The camera head of our robot tilts between two upright arms. The left arm is a plate with a pocket in its outer face, where the heads of the tilt joint's screws lie. This part closes the pocket.

Coordinates from the pan axis and the arm's lower datum: y to the rear, z up, in mm. The arm's face runs from y −80 to 7. Its lower edge is at z 1 behind y −30 and steps up to z 9 ahead of y −38. Its top is at z 82 at the rear. Ahead of y −6 it is at z 85.5, and from there a 4.5 mm bevel leads back to the arm's top at z 90. The pocket comes within 2 mm of the lower edge, 3 mm of the rear edge and 5 mm of the front, and ends at z 66. Four M3 threads are at y −46 and −4, z 22 and 72.

Nothing may stand out to catch on branches. It sees rain, and knocks at 3 g. 20 a year of this hand.

Screw heads that lie below the surface decide the thickness. A button-head M3 is 1.65 mm high. I sink each into a recess 1.7 mm deep in a 3 mm plate, which leaves 1.3 mm under the head.

The plate follows the arm's outline, with its step at the bottom, so the narrow 2 and 3 mm lands round the pocket are fully covered. Rain would seep through a bare metal joint, so the plate is screwed down on a flange sealant that never sets, and still comes off. Its top edge is at z 81, 1 mm below the arm's at the rear. Ahead of y −6 the arm goes on up to z 90, and there a square edge would be a 3 mm ledge that can catch a branch from above. So the top edge has a bevel of 2.5 mm at 45°, which leaves a step of 0.5 mm and ends 3 mm above the recesses.

Recesses and bevels call for milling, and 6061 plate anodises well in black. The recesses are 7 mm high and 10 mm long at the front. I let the rear two run out through the rear edge, where water drains. A 1.5 mm bevel along the rear edge lets branches slide off. The other arm takes a mirrored part.

The model, in CadQuery:

```python
"""Cheek cover."""

import cadquery as cq

CLEAR = {3: 3.4, 4: 4.5, 5: 5.5, 6: 6.6}
YOKE_LOW = 1
YOKE_DEPTH = 29
CHEEK_FRONT = -80
CHEEK_BACK = 7
CHEEK_TOP = 82
CHEEK_SCREWS = [(y, z) for y in (-46, -4) for z in (22, 72)]
CHEEK_COVER, CHEEK_RECESS, CHEEK_FACET = 3, 1.7, 1.5
CHEEK_TOP_FACET = 2.5  # leaves a step of 0.5 on the arm's face


def cheek_outline(*top):
    """The outline's corners as (y, z, corner radius)."""
    return [(CHEEK_FRONT, 9, 5), (-38, 9, 8), (-YOKE_DEPTH - 1, YOKE_LOW, 2), (CHEEK_BACK, YOKE_LOW, 2), *top]


def make_cheek_cover():
    """The left one, bevelled along its top and rear. Its screws lie in recesses, of which the rear two run out through its rear edge."""
    top = CHEEK_TOP - 1
    corners = cheek_outline((CHEEK_BACK, top, 6), (CHEEK_FRONT, top, 2))
    cover = cq.Workplane("YZ").polyline([(y, z) for y, z, r in corners]).close().extrude(CHEEK_COVER)
    for y, z, r in corners:
        cover = cover.edges(cq.selectors.NearestToPointSelector((CHEEK_COVER / 2, y, z))).fillet(r)

    rear_facet = (
        cq.Workplane("XY")
        .polyline([(CHEEK_COVER, CHEEK_BACK - CHEEK_FACET), (CHEEK_COVER, CHEEK_BACK), (CHEEK_COVER - CHEEK_FACET, CHEEK_BACK)])
        .close()
        .extrude(CHEEK_TOP)
    )
    top_facet = (
        cq.Workplane("XZ", origin=(0, CHEEK_BACK + 1, 0))
        .polyline([(CHEEK_COVER, top - CHEEK_TOP_FACET), (CHEEK_COVER, top), (CHEEK_COVER - CHEEK_TOP_FACET, top)])
        .close()
        .extrude(CHEEK_BACK - CHEEK_FRONT + 2)
    )
    cover = cover.cut(rear_facet).cut(top_facet)

    for y, z in CHEEK_SCREWS:
        y0, y1 = y - 5, y + (5 if y < -10 else 20)
        recess = (
            cq.Workplane("YZ", origin=(CHEEK_COVER - CHEEK_RECESS, 0, 0))
            .center((y0 + y1) / 2, z)
            .rect(y1 - y0, 7)
            .extrude(CHEEK_RECESS)
            .edges("|X")
            .fillet(1.6)
        )
        cover = cover.cut(recess)

    holes = cq.Workplane("YZ").pushPoints(CHEEK_SCREWS).circle(CLEAR[3] / 2).extrude(CHEEK_COVER)
    return cover.cut(holes)


result = make_cheek_cover()
```
